A stack of glass coverslips is fed from below: a sliding plate with a step pushes the lowest one out to the rear. This part holds the stack's front end. Datum: x = 0 on the magazine's face, y = 0 on its screw line, z = 0 on the ground support.

- Coverslips: 24 wide, centred on x = −14.3, 0.13 to 0.17 thick, front end at y = 3.3. The stack is up to 60 high, with a 10 mm weight on top.
- The plate is 24 wide. It carries the stack at z = 3.00; its raised front, at z = 3.12, runs under this part 100 mm back and forth. On the way home it must not drag a coverslip forward.
- The magazine holds the part with M3 × 16 screws through 4.5 mm holes, 10 mm deep, at z = 18.2 and 68.2.
- The part's height must come from the support alone.

Glass edges rub on it all day. We need 200 a year.

The height of the lower edge decides everything. At z = 3.21 the raised plate passes with 0.09 mm to spare. The thinnest coverslip, lying on it, reaches 3.12 + 0.13 = 3.25 and is held back by 0.04.

So small a margin can't hang on screws. Two feet run down to the support, and their soles are ground together with the edge. The magazine's wide holes let the part settle before its screws are tightened. The steel is 420, hardened, because glass would soon wear a soft edge round.

In plan it is a channel, 28.6 wide: a 6 mm back and two lips, 2 thick, that reach 10 mm along the stack. Between them 24.6 mm gives a coverslip 0.3 of play on each side, and the plate passes between the feet. The edge is only a 2 mm land; the steel behind it slopes up at 45°, so little has to be ground. The back rises 80 mm above the edge, with a 3 mm lead-in for loading. M3 threads, 9 deep, face the magazine.

CAD program (CadQuery, mm):

```python
"""Slip guide."""

import cadquery as cq

SLIDE = (26, 76, 1)  # ISO 8037 slide
SLIP = (24, 50, 0.15)  # ISO 8255 coverslip No. 1
WORK_Z = 232
CARRIAGE_Z = (190, 230)
TRANSFER, LAY_X = 55, -0.8  # coverslips are laid on the middle of the narrowest slide
SLIP_X = LAY_X + TRANSFER
SLIP_PLAY = 0.3
GATE = 0.21
SLIP_GUIDE_H, SLIP_GUIDE_T, SLIP_GUIDE_LIP, SLIP_GUIDE_SCREWS = 80, 6, (2, 10), 50
SLIP_GUIDE_LEAD_IN, GATE_LAND = 3, 2
MAGAZINE_LEAD_IN = 8


def size(span):
    return span[1] - span[0]


def about(middle, width):
    return middle - width / 2, middle + width / 2


SLIP_Z = WORK_Z + SLIDE[2]
POCKET_X = about(SLIP_X, SLIP[0] + 2 * SLIP_PLAY)
SLIP_GUIDE_X = about(SLIP_X, size(POCKET_X) + 2 * SLIP_GUIDE_LIP[0])
GATE_H = SLIP_Z + GATE - CARRIAGE_Z[1]  # over the support, on which both the slip plate and the guides' feet lie
SLIP_GUIDE_ZS = about(CARRIAGE_Z[1] + GATE_H + SLIP_GUIDE_H / 2, SLIP_GUIDE_SCREWS)


def slip_guide(side):
    """A channel round one end of the stack, which lies towards this side of y; both lips run down to feet on z = 0, ground with the gate's edge."""
    (lip, reach), width, face, top = SLIP_GUIDE_LIP, size(SLIP_GUIDE_X), SLIP_GUIDE_T / 2, GATE_H + SLIP_GUIDE_H
    relief = SLIP_GUIDE_T - GATE_LAND
    section = [(face, GATE_H), (face, top - SLIP_GUIDE_LEAD_IN), (face - SLIP_GUIDE_LEAD_IN, top), (-face, top), (-face, GATE_H + relief), (relief - face, GATE_H)]
    lips = (
        cq.Workplane("XY")
        .pushPoints([(x, side * (face + reach / 2)) for x in (lip / 2 - width, -lip / 2)])
        .rect(lip, reach)
        .extrude(top - MAGAZINE_LEAD_IN - SLIP_GUIDE_LEAD_IN)
    )
    return (
        cq.Workplane("YZ")
        .polyline([(side * y, z) for y, z in section])
        .close()
        .extrude(-width)
        .union(lips)
        .copyWorkplane(cq.Workplane("YZ"))
        .pushPoints([(0, z - CARRIAGE_Z[1]) for z in SLIP_GUIDE_ZS])
        .hole(3, 9)
    )


result = slip_guide(1)
```
